- What it cools: the solid-state relay that switches an oven's heaters, 3.6 A with about 1.2 V across it, so 4.3 W without a break.
- Datum: on the sheet-metal deck that it stands on, under the relay's middle; z up.
- Relay: flat metal base, 45 along x and 60 along y, fixed by two M4 x 8 screws from above at y ±23.8. The base is 3 thick there.
- Deck: 1 mm steel with M4 nuts pressed in at x ±32, y 0; screws come from above, heads 8 across.
- Room: x ±50, y -80 to +42, relay's underside at z 40 or lower.
- Still air of up to 45 °C, no fan. The relay's base should stay below 90 °C.
- 2,000 a year.

4.3 W in still air calls for surface, not mass. A finned aluminium profile gives it cheaply: the section comes ready, and the shop only saws 70 mm lengths and drills them in a jig.

The top plate is 50 wide, covers the relay's 45 mm base and is 5 thick, so the screws' 5 mm beyond the base finds full thread. Two 2 mm side walls carry it at a height of 30. Four fins of 1.6 hang below and end 3 mm above the deck. The middle pair stands at x ±6, which leaves the tapped holes free.

Feet, 2.5 thick, reach out to x ±38 and take the deck screws at ±32, where an 8 mm head clears the side wall by 3.

Fins, walls and underside offer about 0.023 m². At 5 W/m²K the rise is 4.3 / (0.023 x 5) = 37 K, so about 82 °C at the base. That is close enough to need a test.

CAD program (CadQuery, mm):

```python
"""Heat sink. A length of finned profile under the solid-state relay"""

import cadquery as cq

M4_CLEAR = 4.5
SINK_L = 70
SINK_W = 50
SINK_H = 30
SINK_FEET = 64
SINK_FOOT_T = 2.5
RELAY_PITCH = 47.6

sink = (
    cq.Workplane("XZ")
    .pushPoints([(0, SINK_H - 2.5)])
    .rect(SINK_W, 5)
    .extrude(SINK_L / 2, both=True)
    .pushPoints([(s * (SINK_W / 2 - 1), SINK_H / 2) for s in (-1, 1)])
    .rect(2, SINK_H)
    .extrude(SINK_L / 2, both=True)
    .pushPoints([(s * (SINK_FEET / 2 - 1), SINK_FOOT_T / 2) for s in (-1, 1)])
    .rect(SINK_FEET - SINK_W, SINK_FOOT_T)
    .extrude(SINK_L / 2, both=True)
    .pushPoints([(x, SINK_H / 2 + 1.5) for x in (-15, -6, 6, 15)])
    .rect(1.6, SINK_H - 3)
    .extrude(SINK_L / 2, both=True)
)

sink = (
    sink.copyWorkplane(cq.Workplane("XY", origin=(0, 0, SINK_H)))
    .pushPoints([(-SINK_FEET / 2, 0), (SINK_FEET / 2, 0)])
    .hole(M4_CLEAR)
    .pushPoints([(0, -RELAY_PITCH / 2), (0, RELAY_PITCH / 2)])
    .hole(4)
)

result = sink
```
